When a wall printer's mast is folded for the van, its upper half hangs from the hinge and leans on a magnetic rubber catch 30 mm in diameter, which this part holds above the deck. Take as datum the midpoint between two M6 threads in the deck, 28 mm apart across the machine: the centre of the catch's back lies 20 mm toward the deck's end and 44 mm up, its M6 stud's axis rises 10° toward that end, a motor bracket stands 16 mm away on the other side and may slide 4 mm nearer, and the deck ends at 47 mm. The magnet lets go at 60 N, the van's sway may push with 100 N, and 300 are made a year.

The catch must meet the mast squarely, so the upright leans back by the same 10° and the magnet's whole face touches. A single bend in a laser-cut strip sets that angle.

The strip is S235, 4 mm thick and 50 mm wide, which leaves 10 mm on each side of the catch. At 100 N, with the stud 44.5 mm up the slope, the foot's section through its two holes sees at most 4,450 / (36.8 × 4² / 6) = 45 MPa, under a fifth of S235's yield. With the foot free for the 28 mm from its screws to the bend, the stud moves by 4,450 × 44.5 × (44.5 / 3 + 28) / (210,000 × 50 × 4³ / 12) = 0.15 mm, so the rest stays stiff under the van's sway.

Its foot turns away from the deck's end, where the threads are. It is 40 mm long and stops 4 mm before the motor bracket, which leaves that its slide. Three 6.6 mm holes take the stud and the two deck screws. The part is tumbled and blackened.

CAD program (CadQuery, mm):

```python
"""Fold rest. Stands on the deck, and leans as the folded mast does; the catch on it meets the mast's upper half.

The origin is on the deck, at the bend's outer corner before rounding: 28 toward the deck's end (+x) from the midpoint between the two threads."""

import math
import cadquery as cq

Y = cq.Vector(0, 1, 0)
CLEAR = {3: 3.4, 4: 4.5, 5: 5.5, 6: 6.6, 8: 9}
PROFILE = 40
HALF = PROFILE / 2
DECK_TOP = 150
MAST_X = 110
COLUMN_L = 1250
MAST_BACK = MAST_X + HALF
FOLD_Z = DECK_TOP + COLUMN_L
TIE_T = 5
TIE_BACK = MAST_BACK + TIE_T
TOP_TIE_Z = 2620
FOLD_ANGLE = 170
HINGE_OFF = 8
CATCH_D = 30
CATCH_L = 25
CATCH_DISC_T = 5
REST_W, REST_T, REST_FOOT, REST_SCREWS = 50, 4, 40, (28, 14)

FOLD_LEAN = math.radians(180 - FOLD_ANGLE)
CATCH_OFF = TIE_BACK + CATCH_DISC_T + CATCH_L - (MAST_BACK + HINGE_OFF)
CATCH_Z = FOLD_Z - CATCH_OFF * math.sin(FOLD_LEAN) - (TOP_TIE_Z - FOLD_Z) * math.cos(FOLD_LEAN)
REST_UP = (CATCH_Z - DECK_TOP) / math.cos(FOLD_LEAN)

up = cq.Vector(-math.sin(FOLD_LEAN), 0, math.cos(FOLD_LEAN))
inward = up.cross(Y)
top = up * (REST_UP + CATCH_D / 2)
top_inner = top + inward * REST_T
bend_inner = (-REST_T * math.cos(FOLD_LEAN) / (1 - math.sin(FOLD_LEAN)), REST_T)

# The bent sheet, with an inner radius of its thickness
part = (
    cq.Workplane("XZ")
    .polyline([
        (-REST_FOOT, 0),
        (0, 0),
        (top.x, top.z),
        (top_inner.x, top_inner.z),
        bend_inner,
        (-REST_FOOT, REST_T),
    ])
    .close()
    .extrude(REST_W / 2, both=True)
    .edges(cq.selectors.NearestToPointSelector((0, 0, 0)))
    .fillet(2 * REST_T)
    .edges(cq.selectors.NearestToPointSelector((bend_inner[0], 0, bend_inner[1])))
    .fillet(REST_T)
)

# The catch's hole and the foot's screw holes
catch_hole = (
    cq.Workplane(cq.Plane(origin=up * REST_UP, xDir=Y, normal=inward))
    .circle(CLEAR[6] / 2)
    .extrude(REST_T)
)
screw_holes = (
    cq.Workplane("XY")
    .pushPoints([(-REST_SCREWS[0], s * REST_SCREWS[1]) for s in (-1, 1)])
    .circle(CLEAR[6] / 2)
    .extrude(REST_T)
)

result = part.cut(catch_hole).cut(screw_holes)
```
